Design the nut that clamps a ball screw's thrust bearings.

- Thread on the screw: M6 x 0.75; 6.5 mm of it lies beyond the collar that the nut presses on
- Collar: 15.5 mm across
- Beyond the thread a 5 mm shaft carries a coupling
- Around it, a motor bracket with a 21 mm bore, fitted after the nut and taken off before it
- Clamping force 1.7 kN, at 2 N m; thrust 890 N, both ways
- Turns at up to 2,000 rpm and reverses often; it must not work loose, and must come off for bearing changes without harm to the thread
- For that, an M3 set screw 3 mm long presses through a 0.5 mm brass disc
- Fitters have ordinary spanners
- Dry indoor air, 500 a year

A fitter must hold and release it with a common tool, so it is a hexagon 13 mm across flats. That size also suits the lock: from flat to thread is (13 - 6) / 2 = 3.5 mm, exactly the set screw and its brass disc, so nothing stands out while it spins.

It is 6 mm long, within the 6.5 mm of thread. A round flange, 15.2 x 1.1, covers the hexagon's 15.0 mm corners and gives a full face on the collar. The M3 hole sits midway between flange and front. The front corners are chamfered at 30°.

Free-cutting steel is strong enough for 1.7 kN over about seven turns of thread, and it turns and taps cleanly. The hexagon is milled afterwards, and the piece is blackened against rust, a finish too thin to upset the fine thread.

The part in FreeCAD (millimetres):

```python
"""Lock nut."""

import math
import FreeCAD as App
import Part
from FreeCAD import Vector

LEAD_IN = 0.3  # chamfer at both mouths of the threaded bore
JOURNAL_D = 6
LOCK_AF = 13
LOCK_T = 6
LOCK_FLANGE_D = 15.2
LOCK_FLANGE_T = 1.1
LOCK_FACE_D = 12.6
LOCK_CHAMFER = 30  # degrees
LOCK_SCREW_ANGLE = 270


def on_circle(d, angles):
    return [Vector(d / 2 * math.cos(math.radians(a)), d / 2 * math.sin(math.radians(a)), 0) for a in angles]


# Hexagon, with its upper corners chamfered by a cone
corners = on_circle(LOCK_AF / math.cos(math.radians(30)), range(0, 360, 60))
nut = Part.Face(Part.makePolygon(corners + corners[:1])).extrude(Vector(0, 0, LOCK_T))
cone_r = LOCK_FACE_D / 2 + LOCK_T / math.tan(math.radians(LOCK_CHAMFER))
nut = nut.common(Part.makeCone(cone_r, LOCK_FACE_D / 2, LOCK_T))

# Flange
nut = nut.fuse(Part.makeCylinder(LOCK_FLANGE_D / 2, LOCK_FLANGE_T)).removeSplitter()

# Threaded bore, with the chamfer at each mouth
r = JOURNAL_D / 2
nut = nut.cut(Part.makeCylinder(r, LOCK_T))
nut = nut.cut(Part.makeCone(r + LEAD_IN, r, LEAD_IN))
nut = nut.cut(Part.makeCone(r, r + LEAD_IN, LEAD_IN, Vector(0, 0, LOCK_T - LEAD_IN)))

# Lock screw hole, from the flat in to the axis
outward = on_circle(LOCK_AF, [LOCK_SCREW_ANGLE])[0]
mouth = outward + Vector(0, 0, (LOCK_T + LOCK_FLANGE_T) / 2)
nut = nut.cut(Part.makeCylinder(3 / 2, LOCK_AF / 2, mouth, outward * -1))

result = nut.removeSplitter()
Part.show(result)
```
